- Push rod of an electric cylinder: 100 kN either way between piston and rod end stud.
- z = 0 is the piston's front face. It has a 95 register bore, twelve M8 threads on a 110 circle (six each side, 24° apart, centred on 0° and 180°) and a 6 mm dowel at 0°.
- Two fixed keys at 90° and 270° leave 119 between them. A fixed collar of 126 bore surrounds the piston end at full stroke.
- Ball screw and tip guide, 65.5 in diameter, reach z = 229 inside at the hard stop.
- The stud is 67.96 in diameter and has no shoulder. It sits 15 deep in the rod, with its rear face at z = 295 and its spanner flats from z = 310 on. The rear face has six M12 threads on a 42 circle, the first at 30°, and a 6 mm dowel 28 off centre at 0°.
- Runs at 50 mm/s in a bronze bush and wiper for 80 f7, in dust and coolant mist.
- 200 a year.

The screw has to run inside, so the rod is bored to 66 from the rear. With 80 outside, the wall carries 100 kN / 1,595 mm² = 63 MPa, which C45 bar takes easily. It is turned, ground to 79.92 and hard chromed up to f7 for bush and wiper.

The bore ends at z = 243. The stud's M12 screws go in from there. Their 12 mm heads end at z = 231, 2 mm clear of the screw's tip at the hard stop. The front wall under them is 52 mm thick.

The rear flange is 125 across, which passes the collar, and is cut to 117 over two flats to clear the keys by 1 mm each. It is 22 thick and takes the twelve M8 screws. The load turns sharply at flange and floor, so these corners have blends of 5 and 2.5 mm. With no thread in the rod, it cannot unscrew.

The model, in build123d:

```python
"""Rod."""

import math
from collections import namedtuple
from build123d import *

Step = namedtuple("Step", "d to edge pitch cone groove")
Section = namedtuple("Section", "start outside inside blends", defaults=[(), ()])  # blends: rounded inside corners, as (diameter, z, radius)
HoleSize = namedtuple("HoleSize", "d depth pitch through reamed head head_depth", defaults=[0, False, False, 0, 0])
EDGE = 0.5  # chamfer on turned edges and at the mouths of tapped and reamed holes
LEAD_IN = 1  # chamfer on spigots, seats and shaft ends
SPIGOT_PLAY = 0.04
DRILL_POINT = 140
SIDE = 180
FAR_SIDE = 0


def step(d, to, edge=EDGE):
    """A diameter of a turned piece, and the z at which it ends."""
    return Step(d, to, edge, 0, False, False)


def seat(d, to):
    return step(d, to, LEAD_IN)


def solid(to):
    """A wall between two blind bores."""
    return step(0, to, 0)


DOWEL = (6, 16)  # ISO 2338: diameter, length
DOWEL_HOLE = HoleSize(DOWEL[0], DOWEL[1] / 2 + 0.5, reamed=True)
KEY_H = 12
KEY_FLOOR = 71.5
ROD_D = 80
ROD_PLAY = 0.08
NUT_D = 95
KEY_GROOVE_FLOOR = KEY_FLOOR - KEY_H - 1
ROD_BORE, ROD_BORE_TO, ROD_L, ROD_SPIGOT, ROD_FLANGE_D, ROD_FLANGE_L, ROD_BLEND, FLOOR_BLEND = 66, 243, 310, 6, 125, 22, 5, 2.5
ROD_CIRCLE = 110
ROD_SCREW_ANGLES = [side + a for side in (FAR_SIDE, SIDE) for a in range(-60, 61, 24)]
ROD_HOLE = HoleSize(9, ROD_FLANGE_L, through=True)
STUD_D = 68
STUD_SEAT = 15
STUD_SCREWS = 6
STUD_CIRCLE = 42
STUD_PIN_R = 28
CENTRE_D, CENTRE_ANGLE = 8, 60  # the centre on which the rod is turned and ground
CENTRE_L = CENTRE_D / 2 / math.tan(math.radians(CENTRE_ANGLE / 2))
STUD_HOLE = HoleSize(13.5, ROD_L - STUD_SEAT - ROD_BORE_TO, through=True)
ROD = Section(
    -ROD_SPIGOT,
    [seat(NUT_D - SPIGOT_PLAY, 0), step(ROD_FLANGE_D, ROD_FLANGE_L), seat(ROD_D - ROD_PLAY, ROD_L)],
    [seat(ROD_BORE, ROD_BORE_TO), solid(ROD_L - STUD_SEAT), step(STUD_D, ROD_L)],
    [(ROD_D - ROD_PLAY, ROD_FLANGE_L, ROD_BLEND), (ROD_BORE, ROD_BORE_TO, FLOOR_BLEND)],
)


def side_of(start, steps, way):
    """Corners (r, z) along the outside (way 1) or the bore (way -1), with the projecting edges chamfered."""
    points, z = [], start
    for k, s in enumerate(steps):
        before, after = steps[k - 1] if k else None, steps[k + 1] if k + 1 < len(steps) else None
        ends = []
        for other in (before, after):
            height = math.inf if other is None else way * (s.d - other.d) / 2
            plain = s.cone or height <= 0 or other is not None and (other.cone or other.groove and not s.pitch and height < 3)
            ends.append(0 if plain else min(s.edge, height))
        r = s.d / 2
        if not s.cone:
            points += [(r - way * ends[0], z), (r, z + ends[0])]
        points += [(r, s.to - ends[1]), (r - way * ends[1], s.to)]
        z = s.to
    return [p for k, p in enumerate(points) if not k or math.dist(p, points[k - 1]) > 1e-6]


def half_section(section):
    """The sketch that a turned piece is revolved from."""
    outside = side_of(section.start, section.outside, 1)
    inside = side_of(section.start, section.inside, -1) or [(0, section.start)]
    if inside[-1][1] < outside[-1][1]:
        inside += [(0, inside[-1][1])] * (inside[-1][0] > 0) + [(0, outside[-1][1])]
    face = Face(Wire.make_polygon(outside + inside[::-1]))
    for d, z, radius in section.blends:
        face = face.fillet_2d(radius, [face.vertices().sort_by_distance((d / 2, z, 0))[0]])
    return Plane.XZ * face


def sketch_of(*corners):
    return Plane.XZ * Face(Wire.make_polygon(corners))


def drilled_depth(hole):
    """How far the drill's full diameter goes: past a blind thread or reamed hole, for the tool's lead."""
    return hole.depth + (0 if hole.through else 2 * hole.pitch + hole.reamed)


def drill_size(hole):
    """The nearest stock drill, in steps of 0.05."""
    return round(20 * (hole.d - hole.pitch - 0.2 * hole.reamed + 0.05 * (hole.pitch == 1.25) - 0.05 * (hole.pitch == 1.75))) / 20


def point_length(d):
    return d / 2 / math.tan(math.radians(DRILL_POINT / 2))


class Drilled(BasePartObject):
    """A drilled, reamed or tapped hole with its counterbore, going down from each location."""

    def __init__(self, hole, flat=False):
        r, core, mouth = hole.d / 2, drill_size(hole) / 2, EDGE * bool(hole.pitch or hole.reamed)
        corners = [(0, 0)] + [(hole.head / 2, 0), (hole.head / 2, -hole.head_depth)] * bool(hole.head)
        corners += [(r + mouth, -hole.head_depth), (r, -hole.head_depth - mouth), (r, -hole.depth)]
        if hole.through or flat:
            corners += [(0, -hole.depth)]
        else:
            corners += [(core, -hole.depth), (core, -drilled_depth(hole)), (0, -drilled_depth(hole) - point_length(2 * core))]
        corners = [p for k, p in enumerate(corners) if not k or p != corners[k - 1]]
        super().__init__(Solid.revolve(sketch_of(*corners), 360, Axis.Z), mode=Mode.SUBTRACT)


def polar(circle, count, first=0):
    return [on_circle(circle, first + 360 * k / count) for k in range(count)]


def on_circle(circle, angle):
    return circle / 2 * math.cos(math.radians(angle)), circle / 2 * math.sin(math.radians(angle))


def on_front(z, *points):
    """Places on a face that looks toward the rod end."""
    return [Pos(x, y, z) for x, y in points]


def on_rear(z, *points):
    """Places on a face that looks toward the motor."""
    return [Pos(x, y, z) * Rot(180, 0, 0) for x, y in points]


ROD_SCREWS, STUD_SCREWS_AT = [on_circle(ROD_CIRCLE, a) for a in ROD_SCREW_ANGLES], polar(STUD_CIRCLE, STUD_SCREWS, 180 / STUD_SCREWS)
ROD_DOWEL_AT = (ROD_CIRCLE / 2, 0)
STUD_PIN_AT = (STUD_PIN_R, 0)

with BuildPart() as rod:
    revolve(half_section(ROD), Axis.Z)
    Box(2 * ROD_FLANGE_D, 2 * KEY_GROOVE_FLOOR, 2 * ROD_L, mode=Mode.INTERSECT)
    with Locations(on_front(ROD_FLANGE_L, *ROD_SCREWS)):
        Drilled(ROD_HOLE)
    with Locations(on_front(ROD_L - STUD_SEAT, *STUD_SCREWS_AT)):
        Drilled(STUD_HOLE)
    with Locations(on_rear(ROD_L - STUD_SEAT, (0, 0))):
        Cone(CENTRE_D / 2, 0, CENTRE_L, align=(Align.CENTER, Align.CENTER, Align.MIN), mode=Mode.SUBTRACT)
    with Locations(on_rear(0, ROD_DOWEL_AT) + on_front(ROD_L - STUD_SEAT, STUD_PIN_AT)):
        Drilled(DOWEL_HOLE)

result = rod.part
```
